Two swinging joints of an assembly robot end their travel against stops, and this part softens the contact; it sits on the head of an M8 socket screw, 13 mm across and 8 mm high, and must leave the key socket open. At one joint it meets another bare 13 mm head over 6 mm of its height with up to 1,550 N, and at the end of the permitted travel the two screw axes are still 15.4 mm apart; at the other joint it meets a flat aluminium face with up to 1,250 N, which is then 9.15 mm from the screw's axis. It must not touch before those limits, the opposite surface lies at least 10 mm from the screw head's seat, and 3,000 are needed a year for dry halls at 5 to 40 °C.

The part has to cushion an overrun and stay on without glue, so I make it a plain sleeve of elastic TPU. Its 12.6 mm bore stretches 0.4 mm over the 13 mm head and grips it. Being open at both ends, it leaves the socket free for the key.

The outside is 16 mm as moulded and about 16.3 mm once stretched. Against the other head, contact comes at 8.15 + 6.5 = 14.65 mm between axes, about 0.8 mm past the limit. Against the flat face it comes at 8.15 mm, about 1 mm past. The wall is 1.7 mm as moulded. It takes up a slow contact; at 1,550 N it is squeezed flat and the steel head behind it holds.

The height of 8 mm covers the whole head and leaves at least 2 mm to the opposite surface. The free end has a 1 mm chamfer. Injection moulding suits 3,000 a year: the shape pulls straight off a core, with the parting line at the foot.

CAD program (CadQuery, mm):

```python
"""Stop buffer."""

import cadquery as cq

STOP_D = 16
STOP_BORE = 12.6
STOP_HEIGHT = 8
STOP_EDGE = 1

sleeve = (
    cq.Workplane("XY")
    .circle(STOP_D / 2)
    .extrude(STOP_HEIGHT)
    .faces(">Z")
    .edges()
    .chamfer(STOP_EDGE)
    .faces(">Z")
    .workplane()
    .hole(STOP_BORE)
)

result = sleeve
```
